Two meshing gears lie flat on a turning disc, next to a punching die. Slugs and scale must stay out of them, and their grease in. Each machine has two such pairs, so 120 covers are needed a year.

Datum: the die's axis at the disc's upper face. "Inward" is toward the disc's centre.

- The gears are 165 mm in diameter. One is centred on the datum, the other 160 mm inward. They reach 20 mm above the disc.
- A die carrier, 68 mm in diameter, rises through the cover on the datum axis and turns.
- Two M6 x 12 screws enter the disc 264 mm inward, 50 mm either side.
- The disc is 1,140 mm in diameter; its rim is 90 mm outward of the datum. Fixed parts begin 8 mm beyond it.
- Neighbouring tools leave 93 mm either side; a table panel passes 40 mm above the disc.
- Removable for greasing, once the table panel above it is unscrewed from the disc.

This is a lid over two wheels, with little room round it. I bend it from one 2 mm DC01 blank, laser-cut and then zinc-plated, as it lives among grease and steel scale.

It is 176 mm wide and 336 mm long. That leaves 3.5 mm beside the gears inside. The outer wall stays 2 mm within the disc's rim at its middle; the two corners overhang the rim by about 5 mm and still clear the fixed parts. The top stands 28 mm above the disc: 6 mm over the gears and 12 mm under the panel.

There is no room for a flange at the rim, so both screws go into one foot at the inward end, 26 mm long. The outer wall stands on the disc, which props the free end.

Side walls that stopped 2 mm short of the disc would let slugs of 1.5 mm sheet slide in under them, so all the walls reach down to its upper face. At the two overhanging corners that still leaves a gap between the rim and the outer wall, up to 2.5 mm wide and 19 mm long. A strip of the same sheet, 25 mm long and 10 mm wide, is welded flat into each of these corners, along the outer wall and flush with its lower edge, so that it lies on the rim and shuts the gap.

Bending alone would leave an open hole 4 mm square at each corner of the top, and one 6 mm high at each end of the foot's bend. A nose on each side wall fills the latter. All four corners are welded shut over their full height before plating, and the welds are ground flush underneath.

A 70 mm hole leaves 1 mm all round the turning die carrier, small enough to keep slugs out. Scale would still fall through, onto the gear below. To stop it, a felt ring 3 mm thick, 68 mm in bore and 90 mm outside, is glued under the hole's edge after plating; that leaves 3 mm over the gears. The program draws the steel only, without the felt.

CAD program (OpenSCAD, mm):

```openscad
// Gear cover. It keeps slugs and scale out of the die's gears, and their grease in.
// The origin lies on the die's axis, 70 mm above the disc's upper face; y runs inward.

$fn = 192;

eps = 0.01;

CLEARANCE = 6.6;  // for M6
SKIN = 2;  // thickness of the sheet
SKIN_R = 4;  // inner radius of its bends
LOWER_DISC_Z = [-160, -70];
DIE = 47.6;  // the die's diameter
GEAR_MODULE = 2.5;
GEAR_TEETH = 64;
PINION = GEAR_MODULE * GEAR_TEETH;  // from the die's axis to the other gear's
GEAR_COVER_HALF = 88;
GEAR_COVER_TOP = LOWER_DISC_Z[1] + 28;
GEAR_COVER_FOOT = 26;
SCREW_LENGTH = 12;
SCREW_SPAN = 100;
STRIP = [25, 10];  // length and width of the strips that lie on the disc's rim
SCREW_Y = PINION + GEAR_COVER_HALF + 16;

bend = SKIN_R + SKIN;  // outer radius of a bend
die_boss_d = round(DIE) + 20;

x = [-GEAR_COVER_HALF, GEAR_COVER_HALF];
y = [-GEAR_COVER_HALF, PINION + GEAR_COVER_HALF];
sole = LOWER_DISC_Z[1];
rim = sole + SKIN;
shoulder = GEAR_COVER_TOP - bend;  // where the walls meet their upper bends

function grown(ends, by) = [ends[0] - by, ends[1] + by];

// A box between two values on each axis.
module block(x, y, z) {
    translate([x[0], y[0], z[0]])
        cube([x[1] - x[0], y[1] - y[0], z[1] - z[0]]);
}

// A flat-bottomed section with rounded upper corners; leg is at least r.
module dome(u, r, leg) {
    hull()
        for (c = grown(u, -bend))
            translate([c, shoulder]) {
                circle(r);
                translate([-r, -leg]) square([2 * r, leg]);
            }
}

// The box's outside with r = bend, its inside with r = SKIN_R; the bends meet in mitres.
module hood(r, leg) {
    intersection() {
        rotate([90, 0, 90])
            linear_extrude(x[1] - x[0] + 2, center = true) dome(y, r, leg);
        translate([0, y[1] + 1, 0])
            rotate([90, 0, 0])
                linear_extrude(y[1] - y[0] + 2) dome(x, r, leg);
    }
}

// Section of the back wall, the bend at its bottom and the foot.
module back_section() {
    translate([y[1] - SKIN, rim + SKIN_R])
        square([SKIN, shoulder - rim - SKIN_R]);
    translate([y[1] + SKIN_R, rim + SKIN_R])
        intersection() {
            difference() {
                circle(bend);
                circle(SKIN_R);
            }
            translate([-bend, -bend]) square(bend);
        }
    translate([y[1] + SKIN_R, sole])
        square([GEAR_COVER_FOOT - SKIN_R, SKIN]);
}

module sheet() {
    // top and walls, down to the disc; the corners are welded shut
    difference() {
        hood(bend, shoulder - sole);
        hood(SKIN_R, shoulder - sole + 1);
        // here the back wall bends out to the foot
        block(grown(x, -SKIN), [y[1] - bend, y[1] + 1], [sole - 1, rim + SKIN_R]);
    }
    rotate([90, 0, 90])
        linear_extrude(x[1] - x[0], center = true) back_section();

    // noses of the side walls, which shut the ends of the foot's bend
    for (u = [[x[0], x[0] + SKIN], [x[1] - SKIN, x[1]]])
        block(u, [y[1] - SKIN, y[1] + SKIN_R], [sole, rim + SKIN_R]);

    // strips welded into the corners that overhang the disc's rim
    for (u = [[x[0], x[0] + SKIN + STRIP[0]], [x[1] - SKIN - STRIP[0], x[1]]])
        block(u, [y[0], y[0] + SKIN + STRIP[1]], [sole, rim]);
}

difference() {
    sheet();
    // the die carrier's hole; a felt ring, 68 x 90 x 3, is glued under its edge
    translate([0, 0, sole - eps])
        cylinder(d = die_boss_d + 2, h = -sole + eps);
    for (sx = [-SCREW_SPAN / 2, SCREW_SPAN / 2])
        translate([sx, SCREW_Y, rim - SCREW_LENGTH])
            cylinder(d = CLEARANCE, h = SCREW_LENGTH + eps);
}
```
